Design the sheet for a servo motor's stator. The stack is 53.2 long, and the field turns at 250 Hz, up to 417. All radii are from the motor axis. Outside, the stack is shrunk into an aluminium bore of 74 ±0.015 that reaches 87 °C. Inside, a rotor of 40.7 needs 0.4 of air all round. There are twelve teeth, the first at 15 degrees. Each takes one coil of 33 turns of 0.95 mm wire, 2.8 thick at the tooth tip and 4 at the root, over 0.2 of paper. A machine needle winds them and needs a 4.5 mm lane between finished coils. A dowel of 2.5 at 75 degrees reaches in to radius 36 and takes up to 7.16 N m. Each tooth's end insulator hooks in behind it with a tongue 3.4 wide, from radius 34.65 to 35.5. 50,000 motors a year need 7.6 million sheets.

In a closed ring the finished coils would stand 0.6 apart, so the ring has to open. I punch it whole and shear the yoke behind each slot. Eleven cuts end in a slot of 2.4 x 0.8 that leaves a 0.55 hinge, and the twelfth goes right through, with a vee to locate it. Laid straight, the teeth stand 19 apart and the coils 5. Each hinge bends 30 degrees and stretches about 9%.

The sheet is M270-35A, 0.35 thick to keep eddy losses down at these frequencies, phosphated so that the sheets insulate one another; 152 make the stack. The outside is 74.09. The loosest fit is 0.075 tight, and heat takes 0.058 of it. Teeth are 5.5 wide, the slots' mouths 2.8 and the bore 41.5. A notch 3.5 wide behind every tooth takes the insulator's tongue, and one of them the dowel.

The part in FreeCAD (millimetres):

```python
"""Stator lamination. A chain of twelve teeth, punched as a ring. The bonded stack opens out straight on its hinges, where the coils
stand 5 apart for the winding needle, and is rolled shut again."""

import math
import FreeCAD as App
import Part
from FreeCAD import Vector

SHEET = 0.35
TEETH, FIRST_TOOTH = 12, 15
STATOR_D, STATOR_BORE_D = 74.09, 41.5  # shrunk into the housing, and still tight when that is hot
TOOTH_W, TOOTH_ROOT, ROOT_W, SHOE_BACK, SLOT_GAP, SHOE_LIP = 5.5, 32.5, 4.5, 22.4, 2.8, 0.9
LINK_R, LINK_SLOT_L, LINK_SLOT_W, CUT_W = 36.1, 2.4, 0.8, 0.02  # the yoke is sheared between the teeth as far as these slots; the 0.55 beyond them is a hinge
JOINT_ANGLE, JOINT_VEE, JOINT_NICK_D = 270, (33.9, 35.5, 0.8), 2.2  # where the ring opens; its locating vee: from, to, deep; the nick at its rim
NOTCH_W, NOTCH_FLOOR = 3.5, 34.6

Z = Vector(0, 0, 1)
BELOW, PUNCH_H = -1, SHEET + 2  # the punches pass right through the sheet


def polar(radius, degrees):
    return radius * math.cos(math.radians(degrees)), radius * math.sin(math.radians(degrees))


def slot_outline():
    """The slot that lies along +x, open to the bore."""
    def on_tooth(radial, across):
        corner = App.Rotation(Z, 180 / TEETH).multVec(Vector(radial, -across, 0))
        return corner.x, corner.y
    bore, flank = STATOR_BORE_D / 2, TOOTH_W / 2
    side = [(bore - 1, SLOT_GAP / 2), (bore + SHOE_LIP, SLOT_GAP / 2), on_tooth(SHOE_BACK, flank), on_tooth(TOOTH_ROOT, flank),
            on_tooth(TOOTH_ROOT, flank + ROOT_W)]
    return [(x, -y) for x, y in side] + side[::-1]


def yoke_cuts():
    """Angle and line of the sheared cut behind each slot: eleven end in a hinge's slot, and the twelfth runs through a vee into the nick."""
    start, end, (near, far, deep) = (TOOTH_ROOT, 0), (LINK_R - LINK_SLOT_W / 8, 0), JOINT_VEE
    joint = [start, (near, 0), ((near + far) / 2, deep), (far, 0), end]
    return [(JOINT_ANGLE, joint), *[(JOINT_ANGLE + 360 * k / TEETH, [start, end]) for k in range(1, TEETH)]]


def polygon_punch(outline):
    points = [Vector(x, y, BELOW) for x, y in outline]
    return Part.Face(Part.makePolygon(points + points[:1])).extrude(Z * PUNCH_H)


def link_slot_punch():
    """The hinge's slot on +x, long across the radius."""
    r, y = LINK_SLOT_W / 2, (LINK_SLOT_L - LINK_SLOT_W) / 2
    a, b = Vector(LINK_R + r, -y, BELOW), Vector(LINK_R + r, y, BELOW)
    c, d = Vector(LINK_R - r, y, BELOW), Vector(LINK_R - r, -y, BELOW)
    outline = Part.Wire([
        Part.LineSegment(a, b).toShape(),
        Part.Arc(b, Vector(LINK_R, y + r, BELOW), c).toShape(),
        Part.LineSegment(c, d).toShape(),
        Part.Arc(d, Vector(LINK_R, -y - r, BELOW), a).toShape(),
    ])
    return Part.Face(outline).extrude(Z * PUNCH_H)


# the seam of the rim lies in the first notch
blank = Part.makeCylinder(STATOR_D / 2, SHEET).rotated(Vector(), Z, FIRST_TOOTH)

punches = [Part.makeCylinder(STATOR_BORE_D / 2, PUNCH_H, Vector(0, 0, BELOW))]

slot = polygon_punch(slot_outline())
notch = Part.makeBox(4, NOTCH_W, PUNCH_H, Vector(NOTCH_FLOOR, -NOTCH_W / 2, BELOW))
for k in range(TEETH):
    tooth_angle = FIRST_TOOTH + 360 * k / TEETH
    punches.append(slot.rotated(Vector(), Z, tooth_angle + 180 / TEETH))
    punches.append(notch.rotated(Vector(), Z, tooth_angle))

for angle, line in yoke_cuts():
    cut = polygon_punch([(x, y - CUT_W / 2) for x, y in line] + [(x, y + CUT_W / 2) for x, y in line[::-1]])
    punches.append(cut.rotated(Vector(), Z, angle))

link_slot = link_slot_punch()
for angle, _ in yoke_cuts()[1:]:
    punches.append(link_slot.rotated(Vector(), Z, angle))

punches.append(Part.makeCylinder(JOINT_NICK_D / 2, PUNCH_H, Vector(*polar(STATOR_D / 2, JOINT_ANGLE), BELOW)))

lamination = blank.cut(punches)

result = lamination
Part.show(result)
```
